- Ends the pull cord inside a prosthetic fingertip: the cord's stopper knot bears on this part.
- Cord: 0.8 mm braid, easily cut by a sharp edge.
- In work it stands on the flat floor of a 3 mm bore in aluminium; the cord comes through a 1.3 mm hole in that floor.
- When the cord goes slack, a light compression spring pushes the part up to 16.5 mm away from the floor, along a bore that widens to 3.4 mm at a square step, 7.7 mm from the floor.
- That spring is 2.8 mm outside and 2.4 mm inside, and 5.4 mm long when solid. It must never be crushed solid.
- Pull: 60 N at most in use, 310 N in a mishap.
- 100 a year, for dry indoor use.

Two jobs meet here: carrying the knot and sparing the spring. A nose 2 mm across and 7.5 mm long passes through the spring and stands on the floor under load. The spring then keeps 7.5 mm of room, 2.1 mm more than its solid length. The head, 2.8 mm across and 1 mm thick, covers the spring's end. Seated, its underside lies 0.2 mm below the step. On its way back from the 3.4 mm bore it can lie 0.3 mm off centre, and its rim then lands on a square step by 0.2 mm; the spring's coils can catch there too. So the designer of the aluminium piece is asked to countersink the mouth of the 3 mm bore at 90° to 3.8 mm across, before the part goes in. This cone leads the coils in, and at the seated head's underside it is still 3.4 mm wide, which clears the head by 0.3 mm a side.

The 1.2 mm hole lets the braid through and stops the knot. Its mouth on the knot's side is eased by 0.3 mm and tumbled smooth, so it does not cut the cord. The mouth in the nose, where the loaded cord comes in, could cut it if left square, so it is eased by 0.1 mm and tumbled too. That leaves 1.6 mm² to stand on, 194 MPa at 310 N, which stainless 303 and a floor of aluminium 7075-T6 carry.

The nose has 2 mm² of section: 310 N makes 154 MPa, which stainless 303 carries. All of it is round, so it is turned and drilled from rod.

The part in CadQuery (millimetres):

```python
"""Tendon ferrule. The tendon's knot bears on its head. Under load its nose stands on the floor of the seat, so the slack spring never closes solid."""

import cadquery as cq

LEAD_IN = 0.3
NOSE_EASE = 0.1  # where the loaded tendon enters; the rest of the nose's end is needed to stand on
KNOT_HOLE = 1.2
FERRULE_NOSE = (2, 7.5)
FERRULE_HEAD = (2.8, 1)

(nose, length), (head, thickness) = FERRULE_NOSE, FERRULE_HEAD

result = (
    cq.Workplane("XY")
    .circle(nose / 2)
    .extrude(length)
    .union(cq.Workplane("XY", origin=(0, 0, length)).circle(head / 2).extrude(thickness))
    .cut(cq.Workplane("XY").circle(KNOT_HOLE / 2).extrude(length + thickness))
)
result = result.faces(">Z").edges(cq.selectors.RadiusNthSelector(0)).chamfer(LEAD_IN)
result = result.faces("<Z").edges(cq.selectors.RadiusNthSelector(0)).chamfer(NOSE_EASE)
```
